In a telescope of ball slides, this piece joins the moving member of one slide to the fixed member of the next and carries the cords' pulleys. Two a year.

Lengths run from the slides' foot; both slides are 20 wide, 8 thick and 300 long, on one centreline.
- The slide below is screwed on with M3 at 20, 120 and 284 mm, the slide above at 48, 144 and 264 mm.
- A driver must pass through at 34, 96 and 274 mm to M3 screws deeper in the stack.
- The next stage starts 11 mm above the lower slide's face.
- Pulleys at 9 and 291 mm and cord pegs at 26, 42 and 266 mm are held by M3 screws. They seat 15 mm to one side of the centreline, with their axes 5.5 mm above the lower slide's face.
- The top pulley stands on a spacer 5 mm across and pulls with up to 192 N along the stroke, 7 mm off the seat.

Two faces at right angles are asked for, one between the slides and one beside them, so the piece is an angle. I saw it from 6063-T6 bar to the slides' 300 mm, then drill and tap it.

The stack sets the thickness. Of the 11 mm to the next stage the slide takes 8, so the leg between is 3 mm. That gives an M3 screw six threads. This leg is 25 mm wide, from the pulleys' seat to the slide's far edge. The three driver holes are 6.5 mm, wide enough for an M3 button head.

The short leg stands 10 mm high and stops 1 mm below the next stage. Its inner face clears the upper slide's edge by 2 mm. The five threads for pulleys and pegs lie in it. At the top pulley 192 N bears on 3 x 3 mm of thread, about 21 MPa, as long as the screw is tight: to keep the spacer from tipping it must clamp with 192 x 7 / 2.5 = 540 N.

The part in FreeCAD (millimetres):

```python
"""Even stage. z runs along the slides from their foot, x up the stack from the lower slide's face, and y across from the pulleys' seat, so the slides' centreline is at y = 15."""

import FreeCAD as App
import Part
from FreeCAD import Vector

SLIDE_L = 300
STAGE_W, STAGE_H, STAGE_WALL, STAGE_FACE, STAGE_MID = 25, 10, 3, 15, 5.5
ODD_HOLES, EVEN_HOLES, INNER_HOLES, ACCESS_D = (48, 144, 264), (34, 96, 274), (20, 120, 284), 6.5  # each outer rail's last screw lies amid the raised lift's overlap
IDLER_S, PEG_S = (9, 291), (26, 42)  # of the cord that draws back, and of the one that draws out
ANCHOR_PEG_S = 266


def cylinders(d, points, axis):
    return [Part.makeCylinder(d / 2, STAGE_WALL, point, axis) for point in points]


def outline(points):
    corners = [Vector(x, y, 0) for x, y in points]
    return Part.Face(Part.makePolygon(corners + corners[:1]))


def on_slide(s_values):
    return [Vector(0, STAGE_FACE, s) for s in s_values]


MIDDLE_HOLES = (*IDLER_S, *PEG_S, ANCHOR_PEG_S)

# tapped M3 and plain holes of the long leg; tapped M3 of the short leg
tapped = on_slide(INNER_HOLES + ODD_HOLES)
plain = on_slide(EVEN_HOLES)
side = [Vector(STAGE_MID, 0, s) for s in MIDDLE_HOLES]

part = outline([(0, 0), (STAGE_H, 0), (STAGE_H, STAGE_WALL), (STAGE_WALL, STAGE_WALL), (STAGE_WALL, STAGE_W), (0, STAGE_W)]).extrude(Vector(0, 0, SLIDE_L))
holes = cylinders(3, tapped, Vector(1, 0, 0))
holes += cylinders(ACCESS_D, plain, Vector(1, 0, 0))
holes += cylinders(3, side, Vector(0, 1, 0))

result = part.cut(holes)
Part.show(result)
```
